The gimbal's control board sits on a damped plate under the drone and needs a lid that also holds it down. Heights count from the plate's underside, plan positions from the board's middle, with y to the tail.

- Board: 44 x 42 mm, top at 5.9, parts on it up to 4.5 high. It rests on hollow posts at x = ±18.5, y = ±12.5.
- 2.2 mm tapping screws come up through plate, posts and board at those points, and end at 11.3.
- Plate: floor at 1.8, with a fence round the board, 47 x 45 mm outside.
- Motor leads rise through a slot ahead of the board, from y = -26 to -21.3, and must be under the lid too.
- A supply plug 8 mm wide enters from behind, at x = 0 and between heights 6.7 and 9.6.

The plate swings on its dampers under another one, so stay below 13. The drivers give off some heat. Dry outdoor use, 2,000 a year.

Holding the board and covering it can be one job. Four 4.6 mm bosses hang from the roof and end exactly on the board's top face, so the screws from below clamp the board between these and the plate's posts. The rim stops 0.3 mm above the plate's floor; if it touched first, the board would be loose.

I mould it in ASA, which stands sunlight, with 1.2 mm walls and a 1.4 mm roof. The pilot holes go right through the roof, so a screw can't bottom out.

Inside there is 5 mm above the board for its parts. The walls pass outside the fence with about 0.25 mm of play, and the front one stands further out, to take in the lead slot. The top is at 12.3. A 12 mm notch in the rear wall admits the plug, and five slots of 16 x 2 mm let the heat out. Everything draws in one direction.

The part in build123d (millimetres):

```python
"""Gimbal cover. Shuts the gimbal's board in and clamps it on the lower plate.
z = 0 is that plate's underside, and y = 0 is midway between its front and rear dampers; the board's middle is at y = 23."""

import math
from build123d import *

GAP = 0.3  # play beside moulded pieces
WALL = 1.4
ARM_WALL = 1.2
FLOOR = 1.8
CORNER = WALL / 2
DRAFT = 1
SHUT_DRAFT = 4
PILOT = 1.7
TAPPING_BOSS = 4.6
BOARD_T = 1.6
CONTROL_Y, CONTROL_SIZE, CONTROL_HOLES, CONTROL_RISE, CONTROL_ROOM = 23, (44, 42), (37, 25), 2.5, 5  # the board on the lower plate
FENCE, LEAD_SLOT = 1.2, (30, 5)  # the fence locates board and cover; the leads drop through the slot ahead of it
COVER_FOOT, COVER_CEILING, COVER_NOTCH = FLOOR + GAP, FLOOR + CONTROL_RISE + BOARD_T + CONTROL_ROOM, 12  # the board's cover
ADD, CUT = Mode.ADD, Mode.SUBTRACT
UP = (Align.CENTER, Align.CENTER, Align.MIN)


def rod(d, z0, z1, at=((0, 0),), mode=ADD, on=Plane.XY):
    """Round bosses or holes from z0 to z1."""
    with Locations(*[on.location * Pos(x, y, z0) for x, y in at]):
        Cylinder(d / 2, z1 - z0, align=UP, mode=mode)


def lean(depth, draft=DRAFT):
    return abs(depth) * math.tan(math.radians(draft))


def peg(d, narrow, wide, at=((0, 0),), mode=ADD, on=Plane.XY, draft=DRAFT):
    """Moulded bosses or holes: d across at the height narrow, and wider toward the height wide."""
    ends = sorted(((narrow, d / 2), (wide, d / 2 + lean(wide - narrow, draft))))
    with Locations(*[on.location * Pos(x, y, ends[0][0]) for x, y in at]):
        Cone(ends[0][1], ends[1][1], abs(wide - narrow), align=UP, mode=mode)


def wedge(x0, x1, y0, y1, narrow, wide, mode=ADD, on=Plane.XY, r=0, draft=DRAFT):
    """A moulded pad, rib or pocket: its sizes hold at the height narrow, and it widens toward the height wide."""
    out = lean(wide - narrow, draft)
    with BuildSketch(on.offset(wide), mode=Mode.PRIVATE) as plan:
        with Locations(((x0 + x1) / 2, (y0 + y1) / 2)):
            RectangleRounded(x1 - x0 + 2 * out, y1 - y0 + 2 * out, r + out) if r else Rectangle(x1 - x0 + 2 * out, y1 - y0 + 2 * out)
    face = plan.sketch.face() if plan.sketch.face().normal_at().dot(on.z_dir) * (narrow - wide) > 0 else -plan.sketch.face()
    return extrude(face, abs(wide - narrow), taper=draft, mode=mode)


def grid(width, length):
    return [(x * width / 2, y * length / 2) for x in (1, -1) for y in (1, -1)]


def shifted(points, by):
    return [(x + by[0], y + by[1]) for x, y in points]


def control_box(out):
    """The sides of the board's room on the lower plate, grown by out; beyond the fence, the front one also takes in the lead slot."""
    (width, length), ahead = CONTROL_SIZE, LEAD_SLOT[1] * (out > FENCE)
    return -width / 2 - GAP - out, width / 2 + GAP + out, CONTROL_Y - length / 2 - GAP - max(out, ahead + out - FENCE), CONTROL_Y + length / 2 + GAP + out


def control_screws():
    return shifted(grid(*CONTROL_HOLES), (0, CONTROL_Y))


def cover_room():
    """The room under the gimbal's cover, with the notch for the supply's plug."""
    with BuildPart() as room:
        wedge(*control_box(FENCE + 0.15), COVER_CEILING, COVER_FOOT - 1, r=2)
        fillet(room.faces().sort_by(Axis.Z)[-1].edges(), CORNER)
        wedge(-COVER_NOTCH / 2, COVER_NOTCH / 2, CONTROL_Y, CONTROL_Y + 30, COVER_CEILING - 0.8, COVER_FOOT - 1, draft=SHUT_DRAFT)
    return room.part


room, board_top = cover_room(), COVER_CEILING - CONTROL_ROOM
with BuildPart() as cover:
    wedge(*control_box(FENCE + 0.15 + ARM_WALL), COVER_CEILING + WALL, COVER_FOOT, r=2 + ARM_WALL)
    fillet(cover.faces().sort_by(Axis.Z)[-1].edges(), CORNER + WALL)
    add(room, mode=CUT)
    peg(TAPPING_BOSS, board_top, COVER_CEILING, control_screws())
    rod(PILOT, board_top, COVER_CEILING + WALL, control_screws(), CUT)
    with BuildSketch(Plane.XY.offset(COVER_CEILING)), Locations((0, CONTROL_Y)), GridLocations(5, 0, 5, 1):
        SlotOverall(16, 2, rotation=90)
    extrude(amount=WALL, mode=CUT)

result = cover.part
```
